In a server's front USB socket, this piece passes the push of a plug from the receptacle's shell to the frame, and earths the shell on the way. Datum: the shell's axis, with y = 0 on the rear face of the frame's two lugs. Millimetres.

- Shell: nickel-plated, 13.1 x 5.72 outside, runs through the piece and is soldered to it.
- Lugs: steel, in front of the piece, from 9.8 outward on each side of the axis.
- Screws: M2.5, 14 each side of the axis, from behind.
- Brass bushes, 4 across, bear on the piece's rear face round each screw.
- A moulded body, 8.2 high, starts at the piece's rear face.
- Load: 35 N rearward on the shell, without yielding.
- Quantity: 30,000 a year, in dry indoor air.

The solder joint and the clamp both want flat metal, so this is a plain plate of DC01 steel, 0.8 mm thick, blanked and then tinned so that it solders well.

Under 35 N, each side takes 17.5 N over the 5.4 mm from the opening's edge to the bush. Held at both ends, that is 17.5 x 5.4 / 2 = 47 N mm. The ear is 6.2 mm high, which gives 71 MPa, about half of the 140 MPa at which soft steel yields.

The opening leaves 0.05 mm round the shell, a gap that solder fills by itself. The web round it is 0.8 mm wide, one sheet thickness, which can still be blanked cleanly. That makes the plate 7.4 mm high at the shell, less than the 8.2 mm of the moulded body behind it. The screw holes are 2.7 mm across.

The model, in FreeCAD:

```python
"""USB earth plate."""

import FreeCAD as App
import Part
from FreeCAD import Vector

# USB 2.0 type A receptacle
SCREWS = 28
MOUTH = (12.5, 5.12)
EAR_HEIGHT = 6.2
BUSH_BORE = 2.7
PLATE, PLATE_WEB, SOLDER_GAP = 0.8, 0.8, 0.05  # earth plate: soldered round the shell, and clamped between bushes and lugs
SHELL_WALL = 0.3

width, height = [size + 2 * (SHELL_WALL + SOLDER_GAP + PLATE_WEB) for size in MOUTH]


def rounded_plate(length, depth, radius):
    box = Part.makeBox(length, PLATE, depth, Vector(-length / 2, -PLATE, -depth / 2))
    corners = [e for e in box.Edges if abs(e.tangentAt(e.FirstParameter).y) > 0.9]
    return box.makeFillet(radius, corners)


ears = rounded_plate(SCREWS + EAR_HEIGHT, EAR_HEIGHT, EAR_HEIGHT / 2 - 0.2)
web = rounded_plate(width, height, 0.3)
gap = SHELL_WALL + SOLDER_GAP
mouth = rounded_plate(MOUTH[0] + 2 * gap, MOUTH[1] + 2 * gap, gap)
bores = [
    Part.makeCylinder(BUSH_BORE / 2, PLATE, Vector(x, 0, 0), Vector(0, -1, 0))
    for x in (-SCREWS / 2, SCREWS / 2)
]

plate = ears.fuse(web).removeSplitter().cut([mouth] + bores)

result = plate
Part.show(result)
```
